Needed: the piece by which a flat lock case hangs from a chain link, 40,000 a year. The datum is the centre of the case rivet that holds it.
- The case is two steel plates with a 2.4 mm gap. The rivet, 2.5 mm thick, crosses the gap 4 mm in from the case's straight back edge.
- Inside the case there is room for 4 mm beyond the rivet's centre, and for 8.8 mm across.
- The link is a closed oval of 2.5 mm wire, 24 × 5 mm inside. Outside the case it must be free to tilt and swing.
- The pull is 300 N, straight out of the back edge.
- The link is already welded shut when this piece is joined to it.
- Sweat reaches it, and it cannot be plated after fitting.

A small closed loop of wire goes round the rivet at one end and through the link at the other. The wire is 2.4 mm and fills the gap between the plates. The loop therefore cannot tip over, and it loads the rivet midway between the plates.

Inside, the loop measures 9.5 × 3.4 mm. The length leaves about 4 mm open outside the case for the 2.5 mm link wire. The width passes the rivet with 0.9 mm to spare and keeps the loop at 8.2 mm outside, within the room given. The two sides share the pull: 300 / (2 × 4.52) = 33 MPa. The curved ends also bend, and are stressed far more; a pull test must show whether they take a set.

As the link is already closed, the loop is formed open, hooked through, closed and butt welded. The weld's bead must then be ground flush on both flat faces and on the outside, as the wire has no play between the plates and the loop only 0.3 mm at each side. Stainless 304 suits that, since there is no plating for the weld to burn.

The model, in CadQuery:

```python
"""Eye. A short welded loop that hangs on the case rivet.

The origin is the loop's centre. With the loop pulled tight, that is 3.5 mm from the rivet's centre, toward the case's back edge.
"""

import cadquery as cq

EYE_WIRE, EYE_SLOT_L, EYE_SLOT_W = 2.4, 9.5, 3.4  # the wire fills the gap between the plates
radius = (EYE_SLOT_W + EYE_WIRE) / 2
half = (EYE_SLOT_L - EYE_SLOT_W) / 2
path = (
    cq.Workplane("XY")
    .moveTo(-half, radius)
    .lineTo(half, radius)
    .threePointArc((half + radius, 0), (half, -radius))
    .lineTo(-half, -radius)
    .threePointArc((-half - radius, 0), (-half, radius))
    .close()
)
diameter = EYE_WIRE

result = cq.Workplane("YZ", origin=(-half, radius, 0)).circle(diameter / 2).sweep(path)
```
